- Joins a welded deck to the slewing ring that it turns on. 120 a year.
- Datum: the centre of the ring's top face; heights run up.
- Slewing ring: its inner race has a 434 mm bore, a flat top out to 542.5 mm, and twelve 11 mm holes on a 462 mm circle. Bolts come from below and reach 10.5 mm past its top face. The ring needs a flat, true seat that centres it.
- Deck ribs: four, 15 mm thick, at 72 and 215.5 mm to each side. Their undersides are at 10 mm over the ring. Further out they step down to -2 mm, beginning 296 mm (inner ribs) and 210 mm (outer ribs) from the cross line.
- Fixed lock parts start at radius 328 mm.
- Load: 29 kN down over a kerb; 6.9 kN m of tilt when only one end is loaded.
- Rain runs in from the deck's edges.

Welding the ribs on will warp any plate, and a ball ring needs a true seat. So the ring seat is laser cut from S355 at 12 mm and welded in first. Then a groove 2 mm deep is milled into its underside, which leaves 10 mm.

The groove's inner wall, at 433.9 mm, fits the ring's bore and centres it. The groove runs out to 547.9 mm and clears the race's edge.

The plate is 616 mm outside and 410 mm inside, so it reaches under all four ribs. Eight notches, 15.5 mm wide, cut flats into its rim; the ribs' deeper parts bear against them and end flush with the underside.

The twelve holes are tapped M10 after milling. Tilt pulls at most 4 x 6,900 / (12 x 0.462) = 5 kN on a bolt, which 10 mm of thread in S355 holds easily.

Four 8 mm drains at radius 292 let water off the rim, outside the ring's seat.

The model, in build123d:

```python
"""Ring seat."""

import math
from build123d import *

RING_IN = 434
RING_IN_PCD = 462
RING_IN_BOLTS = 12
RING_PLAY = 0.1
SEAT_T, SEAT_OUT, SEAT_IN, SEAT_SINK, SEAT_LAND = 10, 616, 410, 2, 57  # a groove is milled in the welded deck; its inner wall centres the ring
SEAT_DRAINS, SEAT_DRAIN_D = [(0, -292), (292, 0), (0, 292), (-292, 0)], 8
SOCKET_X = 238
SOCKET_A = 30
LONG_RIB_T = 15
RIB_DEEP = 47
RIB_PLAY = 0.5
RIB_X = SOCKET_X - SOCKET_A / 2 - LONG_RIB_T / 2
RIB_XS = [RIB_X * k / 3 for k in (-3, -1, 1, 3)]
UP = (Align.CENTER, Align.CENTER, Align.MIN)
DOWN = (Align.CENTER, Align.CENTER, Align.MAX)
FROM_FOOT = (Align.CENTER, Align.MIN)


def polar(radius, angle):
    return radius * math.cos(math.radians(angle)), radius * math.sin(math.radians(angle))


def bolt_circle(diameter, count, start=0):
    return [polar(diameter / 2, start + 360 * k / count) for k in range(count)]


def ring(bore, outside, height):
    with BuildPart() as piece:
        Cylinder(outside / 2, height, align=UP)
        Hole(bore / 2)
    return piece.part


def crossing(radius, x):
    """The y at which a circle about the deck's axis crosses x."""
    return round(math.sqrt(radius**2 - x**2))


def rib_land(x):
    """The y of the flat on the ring seat's rim on which the rib at x bears."""
    return crossing(SEAT_OUT / 2, abs(x) + LONG_RIB_T / 2) - 2


with BuildPart() as seat:
    Cylinder(SEAT_OUT / 2, SEAT_T, align=UP)
    Cylinder(SEAT_OUT / 2, SEAT_SINK, align=DOWN)
    Hole(SEAT_IN / 2)
    with BuildSketch():
        with Locations(*[(x, rib_land(x)) for x in RIB_XS]):
            Rectangle(LONG_RIB_T + RIB_PLAY, RIB_DEEP, align=FROM_FOOT)
        mirror(about=Plane.XZ)
    extrude(amount=SEAT_T, both=True, mode=Mode.SUBTRACT)
    with Locations((0, 0, -SEAT_SINK)):
        add(ring(RING_IN - RING_PLAY, RING_IN - RING_PLAY + 2 * SEAT_LAND, SEAT_SINK), mode=Mode.SUBTRACT)
    with Locations(*SEAT_DRAINS):
        Hole(SEAT_DRAIN_D / 2)
    with Locations(*bolt_circle(RING_IN_PCD, RING_IN_BOLTS)):
        Hole(10 / 2)

result = seat.part
```
